- Ring that finishes the top of a purifying robot and leads air out round its head.
- Datum: floor and vertical axis; radii and heights in mm.
- Cover: two half shells end in a tongue, radius 147.1 to 148.5 at its foot, from z 677 to 679.5. Their outer edge is at radius 152. This ring must keep the halves together.
- Outlet grille: a disc of radius 122.6, with its underside at z 636, to be carried by this part.
- Air duct below: its top is at z 633.5, with four 2.9 mm screws at radius 117.5 on the diagonals, driven from above through the grille.
- Head: its edge is at radius 118, 60 above a tilt axis at z 710, and it tips forward by 45°.
- Hands will touch and knock it; painted to match the cover.
- Yearly need: 20,000.

Three jobs meet in one turned section, which moulds in ABS with a straight pull and paints like the cover.

Outside, a groove drops over the shells' tongue with 0.2 to 0.3 mm of play and holds the two halves in a circle. A rounded bead of radius 152 ends level with the shells' edge and closes the top at z 682.

Inside, a funnel about 2.5 mm thick narrows from radius 145 to 123. Its slope gives the head room: at 45° the head's edge comes down to z 669 at radius 126, where the funnel is still at 139, so 13 mm remain.

At the foot a flange 2.5 mm thick reaches in to radius 113. The grille lies on it, and the same four screws clamp grille, rim and duct. Their heads lie deep in the funnel, under the robot's head.

CAD program (build123d, mm):

```python
"""Top rim."""

import math
from build123d import *

WIDEST_R, WIDEST_Z, SIDE_ARC = 202.5, 312, 1300
RIM_Z = 677
TOP_Z = 682
RIM_R, FUNNEL_TOP_R, FUNNEL_FOOT_R = 152, 145, 123
WALL = 3
THIN = 2.5
LEDGE_DEPTH = 1.6
TONGUE_H = 2.5
ROOT = 1
SEAT_ROOT = 0.6
SMALL, MEDIUM, LARGE = 2.2, 2.9, 4.2
CLEAR = {SMALL: 2.6, MEDIUM: 3.3, LARGE: 4.7}
GRILLE_Z = 636
GRILLE_BAND_R = 113


def polar(r, degrees):
    return r * math.cos(math.radians(degrees)), r * math.sin(math.radians(degrees))


def skin_r(z, depth=0):
    """Radius at height z of the surface that lies this deep under the skin."""
    return WIDEST_R - SIDE_ARC + math.sqrt((SIDE_ARC - depth) ** 2 - (z - WIDEST_Z) ** 2)


def ring(r, z, first=45, count=4):
    return [Pos(*polar(r, first + 360 * k / count), z) for k in range(count)]


RIM_SCREWS = ring(GRILLE_BAND_R + 4.5, GRILLE_Z - THIN)


def outline(points):
    """A face through (x, y) or (x, y, corner radius)."""
    corners = []
    for a, b, c in zip([points[-1], *points], points, [*points[1:], points[0]]):
        here = Vector(b[:2])
        if len(b) < 3 or b[2] <= 0:
            corners.append([here])
            continue
        u, v = (Vector(a[:2]) - here).normalized(), (Vector(c[:2]) - here).normalized()
        half = math.radians(u.get_angle(v)) / 2
        reach = b[2] / math.tan(half)
        corners.append([here + u * reach, here + (u + v).normalized() * (b[2] / math.sin(half) - b[2]), here + v * reach])
    edges = []
    for this, following in zip(corners, [*corners[1:], corners[0]]):
        edges += [Edge.make_three_point_arc(*this)] if len(this) == 3 else []
        edges += [Edge.make_line(this[-1], following[0])] if (this[-1] - following[0]).length > 1e-6 else []
    return Face(Wire(edges))


def profile(points):
    return Plane.XZ * outline(points)


def holes(places, d, reach=WALL + 1):
    """Cuts holes that run this far to both sides of each place."""
    with Locations(*places):
        Cylinder(d / 2, 2 * reach, mode=Mode.SUBTRACT)


groove_in, groove_out, groove_top = skin_r(RIM_Z + TONGUE_H, WALL) - 0.2, skin_r(RIM_Z, LEDGE_DEPTH) + 0.3, RIM_Z + TONGUE_H + 0.3
foot, edge = GRILLE_Z - THIN, RIM_Z + 0.3
with BuildPart() as rim:
    lip = [(groove_in, groove_top - 1), (groove_in, groove_top, SEAT_ROOT), (groove_out, groove_top, ROOT), (groove_out, edge), (RIM_R, edge), (RIM_R - 0.1, TOP_Z, 1.5)]
    funnel = [(FUNNEL_TOP_R, TOP_Z, 3), (FUNNEL_FOOT_R, GRILLE_Z, SEAT_ROOT), (GRILLE_BAND_R, GRILLE_Z), (GRILLE_BAND_R, foot), (FUNNEL_FOOT_R + 1.6, foot)]
    revolve(profile(lip + funnel), Axis.Z)
    holes(RIM_SCREWS, CLEAR[MEDIUM], WALL)

result = rim.part
```
